This is the visible rear of a robot vacuum's pull-out dust box, with its emptying spout and release. Origin on the floor under the robot's centre, y aft.

- **Robot shell:** opening x ±86.4, up to z 63. A glued window fills a notch in that upper edge, x ±9.6; a latch must hook beside it. Its skin has radius 167.5 at z 20, leans in by 0.055 per mm, and is 2 thick above the opening.
- **Box, ABS:** rear arc of radius 161.6, z 14 to 62.2. A recess 46 wide goes in to y 131, with a dust port of 26 × 22 at z 30.
- **Flap over that port:** 34.6 wide, on 2.4 pins that reach x ±19.6 at y 134.4, z 44.6. It swings outward 85 degrees.
- **Tower's suction lip:** 44 × 32.4, pressed on at y 165 around z 31, up to 7 off centre; bore about 27.

The tower sucks with 18 kPa. One hand must release the box and pull it out. We make 100,000 a year.

One ABS moulding does three jobs, and being the same plastic as the box it can be welded to it.

The skin, 1.6 mm thick, continues the robot's lean. Four ribs behind it meet the box's arc. They are 0.9 mm thick, 56 % of the skin; at 1.4 mm, nearly as much as the skin, they would leave sink marks on the visible face.

The spout is a rectangular duct, 36 mm wide inside, which gives the flap room to swing. It ends in a flat seat at y 165.4 with a 26 mm port. The seat is the skin cut flat, about 45 mm wide at the port's height. With 7 mm of error one end of the lip hangs over the curved skin, and the other still covers the port's edge by 22 - 7 - 13 = 2 mm; that seal has to be tested.

Above the spout lies the latch, a tongue 26 mm wide and 1.8 mm thick, free over about 35 mm. Two barbs stand 1.2 mm up behind the shell's edge. Pressing them clear strains the root by about 0.5 %, and pressing the tongue right down by about 0.8 %, which ABS bears again and again. A ridge on the tongue gives the finger something to pull. The gap under the shell's edge is 8 mm high and a fingertip is about 12 mm thick, so the finger would never get behind a ridge 4.5 mm in, and the one-hand pull would be missed. The tongue therefore runs 3 mm out past the skin, with the ridge on its end, 2 mm outside the shell's edge, so that only the very tip of the finger goes under. Pressed down on the spout's roof, the tongue opens the gap to 8.3 + 2.7 = 11 mm. For its thickest part to lie behind the ridge, a round fingertip of 6 mm radius needs 6 + √(6² - 2²) = 11.7 mm at the edge; its flesh easily gives the missing 0.7 mm, and one hand releases the box and pulls it out. The ridge is 21 mm wide, so that the mould's core can draw out between the barbs' horns. The parked robot has 5 mm there to the tower; the tongue leaves 2 of them, and 0.8 at its corner when the robot stands 7 mm off centre.

The model, in CadQuery:

```python
"""Box fascia."""

from math import asin, cos, radians, sin, sqrt, tan
import cadquery as cq

WALL = 2.0
DRAFT = 0.6
FLANK_R, FLANK_Z, LEAN = 167.5, 20, 0.055  # the flank's radius at that height; it leans in as it rises
BAND_Z = 63
FLOOR = 14
BOX_X = 85
BOX_R = 161.6
BOX_Z0 = FLOOR + 0.05
BOX_Z1 = 60.4
BOX_WALL = 1.8
NICHE_Y = 131
FASCIA_RIBS = (-76, -50, 50, 76)
PORT_Z = 31
PORT_D = 26
PORT_Y = 165.4
FLAP_HINGE = (NICHE_Y + 3.4, 44.6)
LATCH_Z = 52.8
LATCH_T = 1.8
LATCH_W = 26


def flank(z):
    """The radius of the robot's side at height z."""
    return FLANK_R - (z - FLANK_Z) * LEAN


def lean(height, draft=DRAFT):
    return abs(height) * tan(radians(draft))


def prism(x0, x1, z0, z1, start, end, draft=DRAFT, r=0):
    """A rectangle in (x, z) extruded along y from start, where it is true to size, to end, toward which it narrows by the draft."""
    sketch = cq.Sketch().rect(x1 - x0, z1 - z0)
    if r:
        sketch = sketch.vertices().fillet(r)
    plane = cq.Plane(((x0 + x1) / 2, start, (z0 + z1) / 2), (1, 0, 0), (0, 1 if end > start else -1, 0))
    return cq.Workplane(plane).placeSketch(sketch).extrude(abs(end - start), taper=draft)


def profile(points, half_width):
    """A polygon in (y, z) extruded to both sides of the middle."""
    return cq.Workplane("YZ").polyline(points).close().extrude(half_width, both=True)


def cone(inset, z1=90):
    """All that lies more than inset inside the robot's flank."""
    return cq.Workplane(obj=cq.Solid.makeCone(flank(0) - inset, flank(z1) - inset, z1))


def niche_face(z):
    """The box's drafted wall round the emptying port."""
    return NICHE_Y - lean(BOX_Z1 - z)


low, high, roof, (hinge_y, hinge_z) = BOX_Z0 + 0.4, BOX_Z1 + BOX_WALL, 50, FLAP_HINGE

fascia = cone(0).cut(cone(WALL - 0.4)).intersect(prism(-BOX_X, BOX_X, low, high, 135, 175))

box_wall = cq.Workplane(
    obj=cq.Solid.makeCone(BOX_R - lean(BOX_Z1 - BOX_Z0), BOX_R, BOX_Z1 - BOX_Z0, pnt=cq.Vector(0, 0, BOX_Z0))
)
for x in FASCIA_RIBS:  # they are welded to the box, and thin enough to leave no sink marks on the skin
    root = sqrt(FLANK_R ** 2 - x ** 2)
    rib = prism(x - 0.45, x + 0.45, low + 2, BOX_Z1 - 2, root, root - 10)
    fascia = fascia.union(rib.intersect(cone(1)).cut(box_wall))

# spout round the emptying flap, with a flat seat for the tower's mouth that runs out at both sides
fascia = fascia.union(prism(-30, 30, low + 0.1, roof - 0.1, PORT_Y, PORT_Y - 1.7, 0).intersect(cone(0.6)))
fascia = fascia.union(prism(-20, 20, low, roof, PORT_Y, NICHE_Y - 1, r=2).intersect(cone(0.3)))
fascia = fascia.cut(prism(-18, 18, low + 1.9, roof - 1.9, NICHE_Y - 1, PORT_Y - WALL, r=1))
fascia = fascia.cut(profile([(100, 0), (niche_face(0), 0), (niche_face(70), 70), (100, 70)], 22))
flare = lean(175 - PORT_Y)
fascia = fascia.cut(prism(-32 - flare, 32 + flare, PORT_Z - 18 - flare, PORT_Z + 18 + flare, 175, PORT_Y))
fascia = fascia.cut(cq.Workplane("XZ", origin=(0, PORT_Y + 1, PORT_Z)).circle(PORT_D / 2).extrude(4))

# the hinge's groove widens toward its mouth
spread = asin((1.45 - 1.35) / 6)
groove = (
    cq.Workplane("YZ", origin=(0, hinge_y, hinge_z))
    .moveTo(-6 + 1.45 * sin(spread), -1.45 * cos(spread))
    .lineTo(1.35 * sin(spread), -1.35 * cos(spread))
    .threePointArc((1.35, 0), (1.35 * sin(spread), 1.35 * cos(spread)))
    .lineTo(-6 + 1.45 * sin(spread), 1.45 * cos(spread))
    .close()
    .extrude(21, both=True)
)
fascia = fascia.cut(groove)

# latch: a finger presses the tongue down on the spout's roof and pulls at its ridge, which lies outside the skin; two horns carry the barbs behind the shell's band
half, top = LATCH_W / 2, LATCH_Z + LATCH_T
fascia = fascia.cut(prism(-half - 0.8, half + 0.8, roof + 0.2, 70, 175, 160, 0))
tongue = (
    profile(
        [
            (NICHE_Y + 0.3, roof - 1),
            (164.6, roof - 0.7),
            (164.6, roof + 0.2),
            (NICHE_Y + 2.5, roof + 0.5),
            (NICHE_Y + 2.5, LATCH_Z - 0.2),
            (168.6, LATCH_Z + 0.15),
            (168.6, top + 0.15),
            (164, top + 0.15),
            (NICHE_Y + 0.3, top - 0.2),
        ],
        half + 1,
    )
    .edges(cq.selectors.NearestToPointSelector((0, NICHE_Y + 2.5, LATCH_Z - 0.2)))
    .fillet(0.8)
    .edges(cq.selectors.NearestToPointSelector((0, NICHE_Y + 0.3, top - 0.2)))
    .fillet(2)
)
horns = profile(
    [
        (149, top - 0.5),
        (164.6, top - 0.5),
        (164.6, BAND_Z - 0.3),
        (162.55, BAND_Z - 0.3),
        (162, BAND_Z + 1.2),
        (161.2, BAND_Z + 1.2),
        (156.5, BAND_Z - 1.2),
    ],
    half + 1,
).cut(prism(2.2 - half, half - 2.2, 0, 90, 145, 170))
latch_width = prism(-half, half, 0, 90, 175, NICHE_Y)
fascia = fascia.union(tongue.union(horns).intersect(latch_width))
fascia = fascia.union(prism(2.5 - half, half - 2.5, top - 0.3, top + 1.3, 168.6, 167.2))  # the ridge; the mould's core draws out between the horns

result = fascia
```
